- Four of these posts hold the two ends of a 12 kV vacuum interrupter at their distance and insulate them from each other when its contacts are open.
- The end plates' facing sides are 166 mm apart. Each post is joined to both by M10 threads on its axis.
- The threads are in bought blind inserts, 15 mm across and 26 mm long, with a 13 mm waist.
- The interrupter's ceramic, 129 mm long, passes 16 mm from the post's axis.
- When closed, the contacts push the ends apart with 2,100 N, shared by four posts.
- Voltage end to end: 42 kV for a minute, 75 kV impulse, in plain air inside a closed tank.
- Needed: 7,200 a year, 12 in each breaker.

Each post is pulled with 2,100 / 4 = 525 N while it insulates from end to end. Epoxy does both, and at 7,200 a year it is gelled under pressure in a mould, round the two inserts.

The inserts stand 2 mm out of the resin at each end. The M10 joints therefore clamp metal on metal, and can't loosen as resin creeps. The resin fills the inserts' waists, which stops them from pulling out.

That leaves 162 mm of resin surface, more than the 129 mm of ceramic beside it, and 114 mm of solid resin between the inserts.

At 24 mm across, the post has a 4.5 mm wall round each insert. Even that ring alone would see only 525 / 276 = 1.9 MPa. It also keeps about 4 mm clear of the ceramic. The outside is a plain cylinder with 1 mm chamfers.

The model, in OpenSCAD:

```openscad
// Insulating post.

$fn = 96;

ROW_Y = 150;
CLAMP_GAP = 1;
FIXED_Y = -ROW_Y - CLAMP_GAP;  // facing side of one end plate; the other's is BRACKET_Y
BOSS_H = 8;
ENVELOPE_L = 64;
CUP_H = 12;
SHIELD_T = 1;
GUIDE_T = 3;
BOTTLE_PLAY = 2;
ENVELOPE_Y = FIXED_Y + BOSS_H + CUP_H;
BOTTLE_END = ENVELOPE_Y + 2 * ENVELOPE_L + SHIELD_T + CUP_H;
BRACKET_Y = BOTTLE_END + GUIDE_T + BOTTLE_PLAY;
POST_D = 24;
INSERT_D = 15;
INSERT_L = 26;
INSERT_OUT = 2;

// A turned bar from z = start to z = end, both ends chamfered by edge.
module turned(d, start, end, edge = 0.5) {
    r = d / 2;
    rotate_extrude()
        polygon([
            [0, start], [r - edge, start], [r, start + edge],
            [r, end - edge], [r - edge, end], [0, end]
        ]);
}

// A blind insert with a waist, from its mouth at z = 0 upwards.
module insert() {
    rim = INSERT_D / 2;
    waist = INSERT_D / 2 - 1;
    rotate_extrude()
        polygon([
            [0, 0], [rim, 0], [rim, 10], [waist, 10], [waist, 14], [rim, 14],
            [rim, INSERT_L - 2], [rim - 2, INSERT_L], [0, INSERT_L]
        ]);
}

length = BRACKET_Y - FIXED_Y;

difference() {
    turned(POST_D, INSERT_OUT, length - INSERT_OUT, edge = 1);
    insert();
    translate([0, 0, length]) mirror([0, 0, 1]) insert();
}
```
